A pneumatic cylinder shakes the lower half of a bag gripper to and fro. I need the bracket that takes its push, one per gripper and 60 a year.

It stands on a 12 mm aluminium plate. The cylinder's axis runs level, 65 mm above the plate's top. On that axis a rod coupling, 30 mm across, presses its flat end against the bracket; an M8 x 25 screw from the far side goes 10 mm into it. From below, the plate offers two M6 x 25 screws, 24 mm apart and square to the cylinder's axis, and midway between them a 6 mm dowel that stands 8 mm proud.

The cylinder pushes and pulls with up to 480 N, many times for each bag. The gripper counts as payload, so keep it light. The place is dusty and dry.

Low weight and an upright seat point to a small milled block of 6061-T6, 40 mm wide and 15 mm thick. The thickness follows from the M8 screw: 25 - 10 = 15 mm. The block ends 25 mm above the cylinder's axis, with 8 mm corners, so the 30 mm coupling bears fully around the 9 mm hole.

The foot has two M6 threads 15 mm deep, of which the screws use 13 mm, and a 12 mm slip hole for the dowel. The dowel fixes the place, and the bracket can turn into line on it before the screws are tightened.

Bending is worst at the foot: 480 x 65 = 31,200 N mm. The three holes leave about 22 mm of the width, so the stress is 31,200 / (22 x 15² / 6) = 38 MPa, which is modest for this alloy even when repeated. Tipping over the foot's edge loads each screw with 31,200 / 7.5 / 2 = 2.1 kN.

The model, in build123d:

```python
"""Shaker upright, drawn upside down: the cylinder's axis is the z axis, and y runs down to the foot at y = 65."""

from build123d import *

def grid(xs, ys):
    return [(x, y) for x in xs for y in ys]


def both(half, middle=0):
    return middle - half, middle + half


PITCH = {4: 0.7, 5: 0.8, 6: 1.0, 8: 1.25, 10: 1.5, 12: 1.75, 16: 2.0}
TAP_DRILL = {4: 3.3, 5: 4.2, 6: 5.0, 8: 6.8, 10: 8.5, 12: 10.2, 16: 14.0}
CLEAR = {4: 4.5, 5: 5.5, 6: 6.6, 8: 9.0, 10: 11.0, 12: 13.5, 16: 18.0}
PLAY = 0.04
THREAD_DEPTH = {5: 14, 6: 15, 8: 18}
UP = 1
DOWEL_DEPTH = 12
CENTRE = [(0, 0)]
ROD_Z = -222
LEG_END = 25
UPRIGHT_W = 40
UPRIGHT_T = 15
UPRIGHT_SCREWS = both(12)
MAIN_TOP = -287
UPRIGHT_FOOT = ROD_Z - MAIN_TOP


def boss(d, z0, z1, at=CENTRE, on=Plane.XY, mode=Mode.ADD):
    with Locations(*[on.location * Pos(x, y, (z0 + z1) / 2) for x, y in at]):
        Cylinder(d / 2, abs(z1 - z0), mode=mode)


def holes(d, z0, z1, at=CENTRE, on=Plane.XY):
    boss(d, z0, z1, at, on, Mode.SUBTRACT)


def tapped(size, mouth, way, at=CENTRE, on=Plane.XY):
    """Blind threads, drilled three pitches deeper."""
    end = mouth + way * THREAD_DEPTH[size]
    holes(size, mouth, end, at, on)
    holes(TAP_DRILL[size], end, end + way * 3 * PITCH[size], at, on)


def dowel_seat(d, mouth, way, at, on=Plane.XY):
    """A blind slip fit, drilled 2 deeper than it is reamed."""
    end = mouth + way * DOWEL_DEPTH
    holes(d + PLAY, mouth, end, at, on)
    holes(d - 0.2, end, end + way * 2, at, on)


def lug(width, foot, end, t, screws, corner=8, dowel=True):
    """A plate that stands on its edge at y = foot and ends at y = -end, past the hole on the z axis; it turns into line on its dowel before its two M6 screws are tightened."""
    with BuildSketch() as outline:
        with Locations((0, (foot - end) / 2)):
            Rectangle(width, foot + end)
        fillet(outline.vertices().group_by(Axis.Y)[0], corner)
    extrude(outline.sketch, t)
    tapped(6, -foot, UP, grid(screws, [t / 2]), Plane.XZ)
    if dowel:
        dowel_seat(6, -foot, UP, [(0, t / 2)], Plane.XZ)


with BuildPart() as p:
    lug(UPRIGHT_W, UPRIGHT_FOOT, LEG_END, UPRIGHT_T, UPRIGHT_SCREWS)
    holes(CLEAR[8], 0, UPRIGHT_T)

result = p.part
```
